- Job: hold the two rear legs of a welded machine bed at their spacing near the floor, and carry the machine's main cable connector.
- Datum: floor, bed centre line, rear face of the bed. The legs' inner faces stand at x = ±745. The piece's axis lies 195 above the floor and 40 ahead of the rear face.
- A sheet panel begins 237 above the floor; stay below it.
- The connector socket hangs underneath on two M4 screws at x = 438 and 602, on the piece's axis. Its ears are 3 thick and its body 45 deep. Keep 100 free between it and the floor.
- Load: 2,000 N sideways at the top of the bed, which bends each end with about 440 N m.
- Dusty workshop floor. 40 a year.

The ends see bending, and the socket needs a flat underside. A square tube gives both.

I take S235 tube, 80 x 80 x 5, sawn square to 1,490 so that it fits between the legs and is welded to them. Its section modulus is about 33,500 mm³, so 440 N m gives 13 MPa.

The top lies at 235, just under the panel. The underside lies at 155, and the 45 mm socket leaves 110 to the floor.

Two M4 threads go through the bottom wall at x = 438 and 602. An 8 mm screw has 5 mm left after the ear, which the 5 mm wall takes in full, so no nut is needed inside a closed tube. The threads are masked when the bed is painted.

The model, in build123d:

```python
"""Rear tie. Origin: on the tube's axis at the bed's centre line, 195 above the floor and 40 ahead of the rear face; z is up."""

from build123d import *

PZ = (0, 0, 1)
SIDES = (-1, 1)  # left, right
BED_W = 1650
BED_TUBE = (80, 120, 6, 9)
TIE_TUBE = (80, 80, 5, 8)
INNER = BED_W / 2 - BED_TUBE[0]
UNITS = {
    "Servo drive": (50, 160, 150, 4), "Motion controller": (190, 120, 50, 4), "Safety relay": (25, 100, 110, 4),
    "Power supply": (50, 120, 110, 4), "Breaker": (54, 85, 70, 4), "Control breaker": (36, 85, 70, 4), "Mains filter": (60, 110, 50, 4),
    "Contactor": (45, 80, 85, 4), "Terminal strip": (280, 50, 45, 4), "Signal hub": (50, 90, 25, 4), "Solenoid valve": (40, 70, 35, 4), "Pilot valves": (40, 70, 35, 4),
    "Brake relay": (20, 50, 60, 4), "Base socket": (64, 150, 45, 4),
}
EAR = 7
SOCKET_X = 520


def aim(at, way, x=None):
    """A place at a point, with its z along way."""
    return Plane(origin=at, x_dir=x, z_dir=way).location


def pegs(points, way, d, length, mode=Mode.ADD):
    """A cylinder from each point along way."""
    with Locations(*(aim(p, way) for p in points)):
        Cylinder(d / 2, length, align=(Align.CENTER, Align.CENTER, Align.MIN), mode=mode)


def holes(points, way, d, depth):
    pegs(points, way, d, depth, Mode.SUBTRACT)


def tube(plane, section, length):
    """A hollow section, centred on plane."""
    w, h, wall, r = section
    with BuildSketch(plane) as outline:
        RectangleRounded(w, h, r)
        RectangleRounded(w - 2 * wall, h - 2 * wall, r - wall, mode=Mode.SUBTRACT)
    extrude(outline.sketch, length / 2, both=True)


def ears(unit, at=(0, 0)):
    """Where a bought unit's two screws stand."""
    return [(at[0], at[1] + s * (UNITS[unit][1] / 2 + EAR)) for s in SIDES]


def make_cross_tie():
    with BuildPart() as p:
        tube(Plane.YZ, TIE_TUBE, 2 * INNER)
    return p.part


with BuildPart() as p:
    add(make_cross_tie())
    holes([(SOCKET_X + v, u, -TIE_TUBE[1] / 2) for u, v in ears("Base socket")], PZ, 4, TIE_TUBE[2])

result = p.part
```
